A small linear actuator that sets a wavelength in steps of 0.006 mm hangs under a deck by this bracket, so any give shows up as a wavelength error. With the actuator's axis at its front face as datum, the deck's flat underside is 18 mm above, with M3 threads 23 mm to each side and 3.5 mm in front of the face. The actuator is 35 mm square, with a 22 mm boss 2 mm high and M3 threads 4 mm deep at ±13 mm both ways. It normally pushes forward with about 1 N, but can reach 100 N if it runs against a stop. The place is dry and indoors, and 800 are needed a year.

Stiffness and squareness matter here more than strength. A folded sheet would flex at its bend, so I mill the bracket from 6061-T6 as one plate, 7 mm thick, with an ear at each side.

The plate has the actuator's 35 mm width and a 22.2 mm hole that centres the boss. M3 × 10 screws pass its 7 mm and enter the motor by 3 mm, short of the threads' 4 mm depth.

The ears are 6 mm high and reach 27 mm from the axis. In a stall, 100 N acts 18 mm below the deck: 1,800 N mm. Prying over 3.5 mm, that loads each screw with about 257 N. At the ear's root, 5.5 mm from the screw, the stress is 257 × 5.5 / (7 × 6² / 6) = 34 MPa, far below the alloy's yield near 270 MPa.

The screw holes run through the middle of the 7 mm, with 1.8 mm of metal on each side. A 1.6 mm radius under the ears suits a small cutter and clears the screw heads.

The part in OpenSCAD (millimetres):

```openscad
// Actuator bracket.

$fn = 96;

DECK_T = 5;
MOTOR_HOLES = [for (x = [-13, 13], y = [-13, 13]) [x, y]];  // NEMA 14
ARM_Z = -23;
BRACKET_T = 7;
BRACKET_FOOT = 6;
BRACKET_HOLES = [[-23, 3.5], [23, 3.5]];
eps = 0.01;

top = -DECK_T - ARM_Z;
plate_w = 35;
foot_w = 54;
corner_r = 2;
inner_r = 1.6;

// Motor plate with rounded lower corners, filleted into the foot on top.
module outline() {
    offset(r = -inner_r) offset(delta = inner_r) {
        hull() {
            for (x = [-1, 1])
                translate([x * (plate_w / 2 - corner_r), -plate_w / 2 + corner_r])
                    circle(r = corner_r);
            translate([-plate_w / 2, 0])
                square([plate_w, top]);
        }
        translate([-foot_w / 2, top - BRACKET_FOOT])
            square([foot_w, BRACKET_FOOT]);
    }
}

module holes(places, d) {
    for (p = places)
        translate(p) circle(d = d);
}

difference() {
    rotate([90, 0, 0])
        translate([0, 0, -BRACKET_T])
            linear_extrude(BRACKET_T)
                difference() {
                    outline();
                    holes([[0, 0]], 22.2);
                    holes(MOTOR_HOLES, 3.4);
                }
    translate([0, 0, top - BRACKET_FOOT - eps])
        linear_extrude(BRACKET_FOOT + 2 * eps)
            holes(BRACKET_HOLES, 3.4);
}
```
